Two of these form a fork that hangs a magnet rod from a crane boom, so 240 a year.

Datum is the M2 screw that serves as the fork's pivot. The boom is 9 mm high and 6 mm wide and tilts up to 14° between the cheeks. The rod is PVC, 9 mm wide and 6.5 mm thick, with edges rounded to 0.5 mm, and its upper end lies 8 mm below the screw. A bush round the screw, 6.5 mm long, keeps the cheeks apart.

In use the fork carries under 1 N. The case to design for is a hand that pushes the magnet sideways, across the fork, with 5 N at 278 mm below the screw. One cheek is then pulled and the other pushed. The rod will not be taken off its fork again. Nothing limits the space outside.

Joining to a PVC rod for good suggests a cheek of the same plastic, glued on. It is sawn from 9 x 3 mm strip, flush with the rod's edges, and 28 mm long.

The sideways push makes 5 x 278 = 1,390 Nmm. With the cheeks' middles 9.5 mm apart, each carries 146 N. The screw bears on 2 x 3 mm of plastic: 24 MPa. Across the hole the cheek sees 146/19.8 = 7 MPa.

The hole is 2.4 mm, a free fit for the screw, and lies 7 mm from the upper end. Below it the cheek runs on for 21 mm, so 13 mm overlaps the rod. Between the rod's rounded edges that gives 104 mm² of glue and about 1.4 MPa of shear. One round hole and two saw cuts are all the work.

The model, in CadQuery:

```python
"""Cheek."""

import cadquery as cq

clear = {2: 2.4, 2.2: 2.7, 2.5: 2.7, 2.9: 3.4, 3: 3.2, 4: 4.5, 5: 5.5, 6: 6.4}
bar_h = 9
cheek_l = 28
cheek_t = 3
cheek_top = 7

result = (
    cq.Workplane("XY", origin=(0, 0, cheek_top - cheek_l / 2))
    .box(bar_h, cheek_t, cheek_l)
    .cut(cq.Workplane("XZ").circle(clear[2] / 2).extrude(cheek_t, both=True))
)
```
